- Lower link of a folding leg on a dog's wheelchair, from the knee to a free wheel. One design for left and right, 40 a year.
- Datum: knee axis, x towards the axle at x = 103.5.
- Wheel 45 mm across and 7 mm wide; its bearings measure 8 mm over their inner rings, have a 0.5 mm spacer at each end, 9 mm in all, and take an M4 axle.
- The knee lies in a 19.3 mm gap between two cheeks. A rod and a link fill the inner 5.4 mm of it, as far as x = 33.
- A metal block 6 mm thick carries their pin: rounds of 14 mm at x = 0 and 10 mm at x = 24. The 5 mm pin, at x = 10.5, stands 0.9 mm out of its outer face.
- An 8 mm sleeve is pressed through block and shin at the knee.
- Folded, the shin lies on a flat rest 11.5 mm from its centre line.
- At the wheel: 88 N up, 30 N sideways, 35 N fore and aft.

The rest fixes the half width at 11.5 mm, so the shin is a 23 mm bar with round ends. It is 16 mm thick, which leaves 0.3 mm to the outer cheek. The inner face is cut back by 2.4 mm round the knee for the rod.

It is printed solid in PETG, lying on its outer face, so the layers run lengthwise and bending does not pull them apart. The fork needs support.

The block drops into a pocket with 0.15 mm all round for epoxy, and a relief clears the pin's end. The bar stays solid to x = 43, well past the block. From there two 3.5 mm prongs leave a 9 mm gap, 1 mm each side of the wheel. A side load of 30 N puts roughly 15 N × 60 mm on each prong, about 20 MPa.

The outer prong is countersunk for the M4 axle, and the inner one takes a threaded insert. The shin is symmetrical about its centre line, so it fits either leg.

The model, in build123d:

```python
"""Shin. The knee is the origin, the inner face z = 0; both legs take the same shin."""

import math
from build123d import *

SHIN = 103.5  # knee to axle
HEEL_PIN_D = 5
FLANGED_BUSH_T = 1  # flange thickness
HEEL = 10.5  # the heel pin, from the knee down the shin
LINK_T = 2
ROD_T = 2.5
LINK_PLAY = 0.3
PLATE_OUT = 104  # outer face from the dog's middle
HIP_FLANGE_T = 3
BORE_LEAD = 0.4  # lead-in chamfer
INNER_CHEEK_T = 2.5
SHIN_T, SIDE_PLAY = 16, 0.3
FORK_GAP = 19.3  # between the cheeks
INNER_CHEEK_Y = PLATE_OUT + HIP_FLANGE_T + 0.1 + FLANGED_BUSH_T
FORK_Y = INNER_CHEEK_Y + INNER_CHEEK_T
LINK_Y = FORK_Y + LINK_PLAY
ROD_Y = LINK_Y + LINK_T + LINK_PLAY
DIVIDER_Y = ROD_Y + ROD_T + LINK_PLAY
OUTER_CHEEK_Y = FORK_Y + FORK_GAP
SHIN_Y = OUTER_CHEEK_Y - SIDE_PLAY - SHIN_T
SHIN_W, PRONG_T, FORK_FROM, FORK_ROOT = 23, 3.5, 43, 3.5
RECESS_TO, RECESS_DEPTH = 33, DIVIDER_Y - SHIN_Y  # for the rod
BLOCK_T, BLOCK_PLAY, BLOCK_HEAD_D, BLOCK_TAIL_D, BLOCK_TAIL = 6, 0.15, 14, 10, 24  # heel block, bedded in epoxy in the shin
SLEEVE_D = 8
HEEL_RELIEF = 2  # under the heel pin's end
AXLE_D, AXLE_HEAD_D, AXLE_SINK = 4, 8.96, 0.1
UP = (Align.CENTER, Align.CENTER, Align.MIN)


def aside(point, heading, by):
    """So far to the right of a point, for one who travels on that heading."""
    return point[0] + by * math.sin(heading), point[1] - by * math.cos(heading)


def tangent(a, b):
    """The straight run from circle a to circle b, each (u, v, r) with r > 0 passed anticlockwise: start, end, heading."""
    gap = math.hypot(b[0] - a[0], b[1] - a[1])
    heading = math.atan2(b[1] - a[1], b[0] - a[0]) + math.asin((a[2] - b[2]) / gap)
    return aside(a, heading, a[2]), aside(b, heading, b[2]), heading


def course(circles):
    """Straight runs of a band that passes these circles, and the angle by which it turns between them."""
    runs = [tangent(a, b) for a, b in zip(circles, circles[1:])]
    senses = [math.copysign(1, c[2]) for c in circles[1:-1]]
    return runs, [s * ((b[2] - a[2]) * s % math.tau) for a, b, s in zip(runs, runs[1:], senses)]


def endless(circles, out=0):
    """The face within a closed course round these circles, so far outside them."""
    runs, turns = course(circles + circles[:2])
    with BuildSketch() as outline:
        with BuildLine():
            for (start, end, heading), circle, turn in zip(runs, circles[1:] + circles[:1], turns):
                Line(aside(start, heading, out), aside(end, heading, out))
                ThreePointArc(*[aside(circle, heading + turn * share, circle[2] + out) for share in (0, 0.5, 1)])
        make_face()
    return outline.sketch


def block_outline(play=0):
    return endless([(0, 0, BLOCK_HEAD_D / 2), (BLOCK_TAIL, 0, BLOCK_TAIL_D / 2)], play)


with BuildPart() as shin:
    with BuildSketch():
        with Locations((SHIN / 2, 0)):
            SlotCenterToCenter(SHIN, SHIN_W)
    extrude(amount=SHIN_T)
    chamfer(shin.faces().filter_by(Plane.XY).edges(), 0.5)
    with BuildSketch(Plane.XZ):  # fork
        with Locations((FORK_FROM, SHIN_T / 2)):
            RectangleRounded(SHIN, SHIN_T - 2 * PRONG_T, FORK_ROOT, align=(Align.MIN, Align.CENTER))
    extrude(amount=SHIN_W, both=True, mode=Mode.SUBTRACT)
    with BuildSketch(Plane.XZ):  # recess for the rod
        Polygon((-SHIN_W, 0), (RECESS_TO + RECESS_DEPTH, 0), (RECESS_TO, RECESS_DEPTH), (-SHIN_W, RECESS_DEPTH), align=None)
    extrude(amount=SHIN_W, both=True, mode=Mode.SUBTRACT)
    extrude(block_outline(BLOCK_PLAY), amount=RECESS_DEPTH + BLOCK_T, dir=(0, 0, 1), mode=Mode.SUBTRACT)
    with Locations(-Plane((0, 0, RECESS_DEPTH + BLOCK_T))):
        CounterSinkHole(SLEEVE_D / 2, SLEEVE_D / 2 + BORE_LEAD, SHIN_T, 90)
    with Locations((HEEL, 0, RECESS_DEPTH + BLOCK_T)):
        Cylinder(HEEL_PIN_D / 2 + 0.5, HEEL_RELIEF, align=UP, mode=Mode.SUBTRACT)
    with Locations((SHIN, 0, 0)):  # M4 heat-set insert
        Cylinder((AXLE_D + 1) / 2, PRONG_T, align=UP, mode=Mode.SUBTRACT)
    with Locations((SHIN, 0, SHIN_T + 0.1 - AXLE_SINK)):  # for ISO 10642 M4
        CounterSinkHole((AXLE_D + 0.1) / 2, AXLE_HEAD_D / 2 + 0.1, PRONG_T, 90)

result = shin.part
```
